The hydraulic tank needs a firm rim round each of its two cleaning openings, so that a cover can be sealed there again and again. The tank's side is 3 mm steel sheet, 584 mm long and 407 mm high. Each opening is 200 mm wide and 280 mm high with 20 mm corners, and their centres are 295 mm apart. A 5 mm cover goes on over a 2 mm rubber gasket, squeezed to 1.7 mm, with M8 x 16 bolts. Oil stands against the cover with about 3 kPa, plus some slosh. No thread may open into the oil, and the rim must survive removal of the cover in a farmyard. Two per tractor, 60 a year.

Three millimetres of sheet would bow between bolts and hold little more than two turns of M8. So the rim is a flat S235 frame, 10 mm thick, laser cut and welded round both edges to the tank's side.

It is 30 mm wide all round, 260 x 340 mm outside, which leaves 35 mm between the two frames. The bolts run along the middle of the rim, with 11 mm of sealing face on each side of a hole. The oil's pressure is slight, so even squeeze on the gasket sets their number: ten bolts, never more than 110 mm apart.

The holes are tapped right through, but the tank's sheet lies behind them and closes them off from the oil. A 16 mm bolt goes 9.3 mm into the 10 mm, so it clamps before it can touch the sheet.

CAD program (build123d, mm):

```python
"""Cleanout flange. Welded on round both edges; the tank's side closes its threads, so that no oil reaches them."""

from build123d import *

SIDES = (-1, 1)  # signs of x on the two sides of the centre line
CUT = Mode.SUBTRACT


def paired(*points):
    """The points and their mirror images across the centre line."""
    return [(s * u, v) for u, v in points for s in (SIDES if u else (1,))]


CLEAN_OUT = (200, 280)
CLEAN_OUT_RIM = 30
CLEAN_OUT_BOLTS = paired((115, 0), (115, 110), (115, -110), (55, 155), (55, -155))
CLEAN_OUT_T = 10


def holes(points, d):
    """Cuts round holes in the open sketch."""
    with Locations(*points):
        Circle(d / 2, mode=CUT)


t = CLEAN_OUT_T
bolt = 8
opening = True

with BuildPart() as plate:
    with BuildSketch():
        RectangleRounded(*(size + 2 * CLEAN_OUT_RIM for size in CLEAN_OUT), 20 + CLEAN_OUT_RIM)
        if opening:
            RectangleRounded(*CLEAN_OUT, 20, mode=CUT)
        holes(CLEAN_OUT_BOLTS, bolt)
    extrude(amount=t)

result = plate.part
```
